Behind the motor of a robot joint, this plate holds the rear shaft bearing both ways against 156 N of gear thrust, plus a spring's steady 120 N rearward, and carries a brake; 1,000 a year. From the housing's rear face, rearward positive, the bearing (42 x 7) lies at -16.5 to -9.5, the rotor ends at -20, a live board (60 mm bore) ends at -14 and its soldered pins at -13.5, and the brake (70 mm across, three M3 screws on 63 mm from 75°) seats at -8; on an 80 mm circle, board plugs of 6 x 16 and 4.5 x 6 mm rise at -80° and 35°, and an M3 earth screw sits at -45°. Housing (110 mm outside) and a cover seated at 5 have 95 mm bores; on 105 mm are a 2 mm dowel at 0°, twelve M2.5 screws from 22.5° that also hold the cover, and twelve from 7.5°, heads 2.5 mm high, that must hold without it.

The plate is turned from aluminium 6061-T6 and dished, so that the brake seats 8 mm inside the housing. Bearing seat, 94.98 mm pilot and rim face are cut in one chucking, because together they place the shaft.

A 48 mm boss reaches through the board's bore to the bearing. A 38 mm shoulder stops the bearing behind, and a groove 1.6 mm wide takes a snap ring in front.

The floor is 5 mm thick, all of it thread for the brake screws. Its front stands 1 mm from the live board, so three bays 2 mm deep open that gap to 3 mm over its copper and 2.5 mm over its pins, and the ribs between them keep the full thread. Two windows let the plugs through. Twelve notches in the rim, 5 mm wide and 3 mm deep, sink their screw heads 0.5 mm below the cover's seat. The cover then comes off without loosening the bearing.

CAD program (FreeCAD, mm):

```python
"""Rear plate. Locates the rear bearing between a shoulder and a snap ring, and is dished into the housing to take the brake.

z runs rearward from the boss's front face; the housing's rear face is at z = 19.1.
The X_ stations count from the actuator's output face, which puts the housing's rear face at 85.
"""

import math
import FreeCAD as App
import Part
from FreeCAD import Vector

BODY_D = 110
EDGE, LEAD = 0.3, 0.5  # edge break, lead-in chamfer
WIDE_PILOT_PLAY = 0.08
PLATE_PLAY = 0.02
CLEAR = {2.5: 2.9, 3: 3.4, 4: 4.5}  # ISO 273 medium
DOWEL_PLAY = 0.1
SNAP_GROOVE_W = 1.6
SNAP_SUNK = 0.6
SNAP_LIP = 1
X_PLATE = 85
X_COVER = 90
X_REAR_BEARING = 68.5
X_FLOOR = 72
X_BRAKE = 77
REAR_BEARING = (30, 42, 7)
PLATE_GROOVE_D = REAR_BEARING[1] + 2 * SNAP_SUNK
REAR_PCD, REAR_SCREWS, PLATE_SCREW_ANGLE, COVER_SCREW_ANGLE = 105, 12, 7.5, 22.5
NOTCH_W, NOTCH_DEPTH = 5, 3
REAR_PILOT_D, COVER_PILOT_L, DISH_D, PLATE_BOSS_D, PLATE_BORE = 95, 2.5, 91, 48, 38
REAR_DOWEL_D = 2
REAR_DOWEL_ANGLE = 0
GLAND_PCD = 80
SIGNAL_ANGLE = 35
MOTOR_PLUG_ANGLE, MOTOR_WINDOW, SENSOR_WINDOW, WINDOW_R = -80, (8, 20), (7, 10), 2
WINDOWS = ((MOTOR_PLUG_ANGLE, MOTOR_WINDOW), (SIGNAL_ANGLE, SENSOR_WINDOW))
BAY_PCD, BAY_W, BAY_ARC, BAY_DEPTH = 73, 19, 80, 2  # bays over the stator board's copper; the ribs between them take the threads
BRAKE_PCD = 63
BRAKE_SCREWS = 3
BRAKE_SCREW_ANGLE = 75
EARTH_ANGLE, BAY_ANGLE = BRAKE_SCREW_ANGLE - 360 / BRAKE_SCREWS, BRAKE_SCREW_ANGLE + 180 / BRAKE_SCREWS
X_PLATE_BOSS = X_REAR_BEARING - SNAP_GROOVE_W - SNAP_LIP
X_REAR_STOP = X_REAR_BEARING + REAR_BEARING[2]
ORIGIN, AXIS = Vector(0, 0, 0), Vector(0, 0, 1)


def polar(d, angle):
    return d / 2 * math.cos(math.radians(angle)), d / 2 * math.sin(math.radians(angle))


def spaced(count, start=0):
    return [start + 360 * k / count for k in range(count)]


def bolt_circle(d, count, start=0):
    return [polar(d, angle) for angle in spaced(count, start)]


PLATE_SCREW_AT = bolt_circle(REAR_PCD, REAR_SCREWS, PLATE_SCREW_ANGLE)
COVER_SCREW_AT = bolt_circle(REAR_PCD, REAR_SCREWS, COVER_SCREW_ANGLE)
REAR_DOWEL_AT = [polar(REAR_PCD, REAR_DOWEL_ANGLE)]
BRAKE_SCREW_AT = bolt_circle(BRAKE_PCD, BRAKE_SCREWS, BRAKE_SCREW_ANGLE)
EARTH_AT = [polar(GLAND_PCD, EARTH_ANGLE)]


def turned(outside, inside):
    """The section with all four values at each corner, measured from its own front face."""
    front = outside[0][1]
    return tuple([(d, x - front, *(*edge, 0, 0)[:2]) for d, x, *edge in side] for side in (outside, inside))


X_PLATE_END, PLATE_PILOT_D, COVER_PILOT_D = X_COVER + COVER_PILOT_L, REAR_PILOT_D - PLATE_PLAY, REAR_PILOT_D - WIDE_PILOT_PLAY
REAR_PLATE = turned(
    [(PLATE_BOSS_D, X_PLATE_BOSS, LEAD), (PLATE_BOSS_D, X_FLOOR, 0, 1), (PLATE_PILOT_D, X_FLOOR, LEAD),
     (PLATE_PILOT_D, X_PLATE), (BODY_D, X_PLATE, EDGE), (BODY_D, X_COVER, EDGE),
     (COVER_PILOT_D, X_COVER), (COVER_PILOT_D, X_PLATE_END, EDGE)],
    [(REAR_BEARING[1], X_PLATE_BOSS, EDGE), (REAR_BEARING[1], X_REAR_STOP), (PLATE_BORE, X_REAR_STOP),
     (PLATE_BORE, X_BRAKE, EDGE), (DISH_D, X_BRAKE, 0, 0.5), (DISH_D, X_PLATE_END, EDGE)])


def half_section(outside, inside):
    """The face that a turned piece is revolved from; its corners are all square."""
    corners = outside + inside[::-1]
    points = [Vector(d / 2, 0, z) for d, z, _, _ in corners]
    edges = []
    for i, (_, _, bevel, radius) in enumerate(corners):
        point, following = points[i], (i + 1) % len(points)
        back = (points[i - 1] - point).normalize()
        ahead = (points[following] - point).normalize()
        size = bevel or radius
        start, end = point + back * size, point + ahead * size
        if bevel:
            edges.append(Part.LineSegment(start, end).toShape())
        elif radius:
            middle = point + (back + ahead) * (radius * (1 - math.sqrt(0.5)))
            edges.append(Part.Arc(start, middle, end).toShape())
        next_size = corners[following][2] or corners[following][3]
        edges.append(Part.LineSegment(end, points[following] - ahead * next_size).toShape())
    return Part.Face(Part.Wire(edges))


def notch(depth):
    """A round-ended notch on +x, open to the rim."""
    r, half = REAR_PCD / 2, NOTCH_W / 2
    a, b = Vector(r, half, 0), Vector(r, -half, 0)
    c, d = Vector(r + NOTCH_W, -half, 0), Vector(r + NOTCH_W, half, 0)
    wire = Part.Wire([
        Part.Arc(a, Vector(r - half, 0, 0), b).toShape(),
        Part.LineSegment(b, c).toShape(),
        Part.LineSegment(c, d).toShape(),
        Part.LineSegment(d, a).toShape()])
    return Part.Face(wire).extrude(Vector(0, 0, depth))


def bay(depth):
    """A round-ended slot along an arc, centred on +x."""
    half = BAY_ARC / 2
    inner = [Vector(*polar(BAY_PCD - BAY_W, angle), 0) for angle in (-half, 0, half)]
    outer = [Vector(*polar(BAY_PCD + BAY_W, angle), 0) for angle in (half, 0, -half)]
    x, y = polar(BAY_PCD, half)
    dx, dy = polar(BAY_W, half + 90)
    wire = Part.Wire([
        Part.Arc(*inner).toShape(),
        Part.Arc(inner[2], Vector(x + dx, y + dy, 0), outer[0]).toShape(),
        Part.Arc(*outer).toShape(),
        Part.Arc(outer[2], Vector(x + dx, -y - dy, 0), inner[0]).toShape()])
    return Part.Face(wire).extrude(Vector(0, 0, depth))


def window(size, start, end):
    """A rectangular window with rounded corners, on +x."""
    length, width = size
    box = Part.makeBox(length, width, end - start, Vector((GLAND_PCD - length) / 2, -width / 2, start))
    return box.makeFillet(WINDOW_R, [e for e in box.Edges if e.BoundBox.ZLength > 1])


def holes(places, d, start, end):
    """Axial holes from one z to another."""
    return [Part.makeCylinder(d / 2, end - start, Vector(x, y, start)) for x, y in places]


def slip_holes(places, d, face, depth):
    """Flat-bottomed holes that pass over the free ends of dowels."""
    return holes(places, d + DOWEL_PLAY, face, face + depth)


floor, brake, front, rear = (x - X_PLATE_BOSS for x in (X_FLOOR, X_BRAKE, X_PLATE, X_COVER))
plate = half_section(*REAR_PLATE).revolve(ORIGIN, AXIS, 360)
plate = plate.cut(Part.makeCylinder(PLATE_GROOVE_D / 2, SNAP_GROOVE_W, Vector(0, 0, SNAP_LIP)))

cutter = notch(NOTCH_DEPTH).translated(Vector(0, 0, rear - NOTCH_DEPTH))
plate = plate.cut([cutter.rotated(ORIGIN, AXIS, angle) for angle in spaced(REAR_SCREWS, PLATE_SCREW_ANGLE)])

cutter = bay(BAY_DEPTH).translated(Vector(0, 0, floor))
plate = plate.cut([cutter.rotated(ORIGIN, AXIS, angle) for angle in spaced(BRAKE_SCREWS, BAY_ANGLE)])

plate = plate.cut([window(size, floor, brake).rotated(ORIGIN, AXIS, angle) for angle, size in WINDOWS])

plate = plate.cut(holes(PLATE_SCREW_AT + COVER_SCREW_AT, CLEAR[2.5], front, rear))
plate = plate.cut(slip_holes(REAR_DOWEL_AT, REAR_DOWEL_D, front, rear - front))
plate = plate.cut(holes(BRAKE_SCREW_AT + EARTH_AT, 3, floor, brake))

result = plate
Part.show(result)
```
